- The moving work table of a desktop dispensing machine. Users bolt their own fixtures to it.
- Datum: centre of the top face; y along the travel.
- Supports: two bars, 10 mm wide and 142 mm long, at x ±66, with M5 threads at y 0 and ±44.
- First fixture: M5 screws at x ±17 and ±119, y -81 and 87; it drops over two 6 mm dowels at x ±130, y -53.
- Other fixtures: M5 on a 50 mm grid, at least 200 mm square.
- Load: 10 kg anywhere, even at an edge.
- Room: at most 340 mm along y. It travels 407 mm, and the bench is 850 mm deep with 100 mm kept for a plug.
- Paste drips on it and is wiped off with alcohol.
- 600 a year.

A square of 290 mm holds the grid and the dowels, and stays within the bench. It overhangs its supports by 74 mm. With 98 N on a corner, the worst place, the twist of that overhang in a 10 mm plate lowers the corner by 0.06 mm, and with the bending it sinks by about 0.1 mm. The metal is stressed to only a few MPa and springs back, so I need no ribs.

Ten millimetres also gives the M5 threads two diameters. The grid is five by five holes, tapped through. Six sunk screws hold the plate to its bars, with their heads below the surface. The dowels are pressed into reamed holes right through the plate.

The plate is 6061-T6. It is faced on a vacuum plate while the blank is still whole. Its 41 holes go right through and would let the air in, so for them the blank, sawn 20 mm larger all round, is clamped by its rim on packing. Then screws in the six sunk holes hold it down while it is cut round, so no clamp stands in the cutter's way. Corners have a 5 mm radius and the top edge a 1 mm chamfer, kind to hands and to cloths. Anodising protects the face.

The model, in CadQuery:

```python
"""Table plate. The origin is the centre of the underside; the brief's datum, on the top face, lies at z = 10."""

import cadquery as cq

BOTH = (-1, 1)
CLEARANCE = {3: 3.4, 4: 4.5, 5: 5.5, 6: 6.6}
COUNTERBORE = {3: 6, 4: 7.5, 5: 9.5, 6: 11}
DOWEL_FIT = 0.02
LEAD_IN = 0.3

CHEEK_X = 66
TABLE_W = 290
TABLE_T = 10
TABLE_GRID = 50
TABLE_CHAMFER = 1
FIXTURE_D = 246
TABLE_SCREWS = [(s * CHEEK_X, y) for s in BOTH for y in (-44, 0, 44)]  # over each supporting bar
FIXTURE_SCREWS = [(s * x, y - FIXTURE_D / 2) for s in BOTH for x in (17, 119) for y in (42, 210)]
TABLE_PINS = [(s * 130, -53) for s in BOTH]
PIN_HOLE = 6 - DOWEL_FIT

result = (
    cq.Workplane("XY")
    .rect(TABLE_W, TABLE_W)
    .extrude(TABLE_T)
    .edges("|Z")
    .fillet(5)
    .faces(">Z")
    .edges()
    .chamfer(TABLE_CHAMFER)
    .faces(">Z")
    .workplane(origin=(0, 0, 0))
    .tag("top")
    .pushPoints(TABLE_SCREWS)
    .cboreHole(CLEARANCE[5], COUNTERBORE[5], 5.5)
    .workplaneFromTagged("top")
    .pushPoints(FIXTURE_SCREWS)
    .hole(5)
    .workplaneFromTagged("top")
    .rarray(TABLE_GRID, TABLE_GRID, 5, 5)
    .hole(5)
    .workplaneFromTagged("top")
    .pushPoints(TABLE_PINS)
    .cskHole(PIN_HOLE, PIN_HOLE + 2 * LEAD_IN, 90)
)
```
